Forty of these stand in a ring inside a reducer's case, and two lobed, hardened discs push against them as they orbit. That makes 120,000 a year.

Each one lies loose in a groove, 6.000 to 6.004 across and a little less than half round, in unhardened iron. It has to turn freely there. Bearing rings close the groove at both ends, 22 mm apart. Each disc touches it over about 10.3 mm.

The worst-placed one carries about 1.3 kN at rated torque, some 1,600 MPa at the line of contact, and more in a stop. Play between groove, pin and lobe shows directly as backlash at the robot's arm, so we count in thousandths: 0.002 under the groove is the aim. Grease is the only lubricant.

A line contact near 1,600 MPa calls for through-hardened bearing steel: 100Cr6 at 61 HRC.

The shape is a plain cylinder, 5.998 × 21.8. At 120,000 a year it is cropped from wire and squared in a die, which wastes almost nothing. Centreless grinding then gives the diameter and the finish it rolls on.

The diameter is 0.002 under the groove, and holds within ±0.001 in one class. Pins are sorted, and each case gets the class that suits its grooves; that is cheaper than holding every groove and every pin to the same thousandth.

Length leaves 0.2 of end float between the rings, so the pin can't jam and is free to turn. Both ends have a 0.3 chamfer, which also helps it slide into its groove.

The model, in FreeCAD:

```python
"""Ring pin."""

import FreeCAD as App
import Part
from FreeCAD import Vector

SMALL_EDGE = 0.3
PIN_D = 6
PIN_L = 22
PIN_FIT = 0.002  # under the groove; pins are sorted by diameter, and their class sets the clearance of each unit
PIN_PLAY = 0.2  # end float between the outer rings

r, length = (PIN_D - PIN_FIT) / 2, PIN_L - PIN_PLAY

# Half section in the XZ plane, with the end chamfers drawn in
half = Part.makePolygon([
    Vector(0, 0, 0),
    Vector(r - SMALL_EDGE, 0, 0),
    Vector(r, 0, SMALL_EDGE),
    Vector(r, 0, length - SMALL_EDGE),
    Vector(r - SMALL_EDGE, 0, length),
    Vector(0, 0, length),
    Vector(0, 0, 0),
])
pin = Part.Face(half).revolve(Vector(0, 0, 0), Vector(0, 0, 1), 360)

result = pin
Part.show(result)
```
